We need the back lid of a twin-camera housing, for 100 m of sea water. Coordinates are from the tilt axis, y across and z up.

The housing's back is 192 mm wide and runs from z = -72 to 18, with 14 mm walls. A 2 mm O-ring lies in its face, 11 mm in from the edge. M4 threads, 8 mm of engagement, are at y = ±55 with z = -67 and 13, and at y = ±91 with z = -35. Side plates stand against both flanks and reach aft past the lid, which must slide out between them. A sonar and its bracket's feet stand on the housing's top, at z = 18, and reach aft over the lid, the sonar to 39 mm past it; the lid must slide out beneath them too.

Two cameras look forward at y = ±50, z = -27. Each weighs 120 g and has two M3 screws, 48 mm apart across, engaging 5 mm. One cable fitting and one vacuum port, both M12 x 1.5 with 17 mm sealing flanges, go through the lid. One a year.

Pressure pushes the lid onto its seal, so the screws only hold it in place. What counts is bending over the pocket, 62 mm high. A 12 mm plate sees 0.75 x 1 x 62² / 12² = 20 MPa, perhaps 60 at a hole's edge, of about 240. That thickness also takes the M12 studs, and lets the M3 threads for the cameras end blind, so they can't leak.

The blank is laser-cut 6061-T6 plate, and the holes are made on the mill. At 191 mm it is 0.5 mm short of the housing on each side and slides out between the side plates. Its top edge, at z = 17.5, has the same 0.5 mm of play under the sonar and the bracket's feet: at z = 18 it would be level with their undersides, and a lid cut slightly high would jam there. That makes the lid 89.5 mm high.

The cameras sit on the lid itself and come out with it, wired, so they can be set on the bench. The cable leaves in the middle, between them, and the vacuum port sits lower and to one side. All six lid screws lie outside the O-ring. Black anodising finishes it.

The part in OpenSCAD (millimetres):

```openscad
// Camera lid. x runs across and y up, both from the tilt axis; z runs aft from the face that lies on the seal.

$fn = 96;

SENSOR_SCREW_Y = 24;
CAMERA_Y = 96;
CAMERA_Z = [-72, 18];
LID_T = 12;
LID_PLAY = 0.5;                                        // at each side plate, and under the sonar
LID_VENT = [20, -50];
EYE_Y = 50;
EYE_Z = -27;
LID_SCREWS = [
    for (y = [-55, 55], z = [CAMERA_Z[0] + 5, CAMERA_Z[1] - 5]) [y, z],
    for (y = [5 - CAMERA_Y, CAMERA_Y - 5]) [y, -35]
];
COARSE = 0.5;                                          // M3
CLEARANCE = 4.5;                                       // M4
SIDES = [-1, 1];                                       // port, starboard
eps = 0.01;


module through(d, wall) {
    translate([0, 0, -eps])
        cylinder(d = d, h = wall + 2 * eps);
}


// A blind thread for a screw that goes so far in.
module tapped(m, engaged, pitch) {
    r = (m - pitch) / 2;
    tap_depth = engaged + 2 * pitch;
    depth = engaged + 4.5 * pitch;
    rotate_extrude()
        polygon([
            [0, -eps], [m / 2, -eps], [m / 2, tap_depth],
            [r, tap_depth], [r, depth], [0, depth + 0.6 * r]
        ]);
}


module window(x0, x1, y0, y1, r = 20) {
    offset(r = r)
        translate([x0 + r, y0 + r])
            square([x1 - x0 - 2 * r, y1 - y0 - 2 * r]);
}


module lid_flat() {
    window(LID_PLAY - CAMERA_Y, CAMERA_Y - LID_PLAY, CAMERA_Z[0], CAMERA_Z[1] - LID_PLAY, 6);
}


// Threads are drawn at their major diameter.
module lid_holes() {
    for (at = LID_SCREWS)
        translate(at) through(CLEARANCE, LID_T);

    for (at = [[0, EYE_Z], LID_VENT])
        translate(at) through(12, LID_T);

    for (side = SIDES, end = SIDES)
        translate([side * EYE_Y + end * SENSOR_SCREW_Y, EYE_Z])
            tapped(3, 5, COARSE);
}


difference() {
    linear_extrude(LID_T) lid_flat();
    lid_holes();
}
```
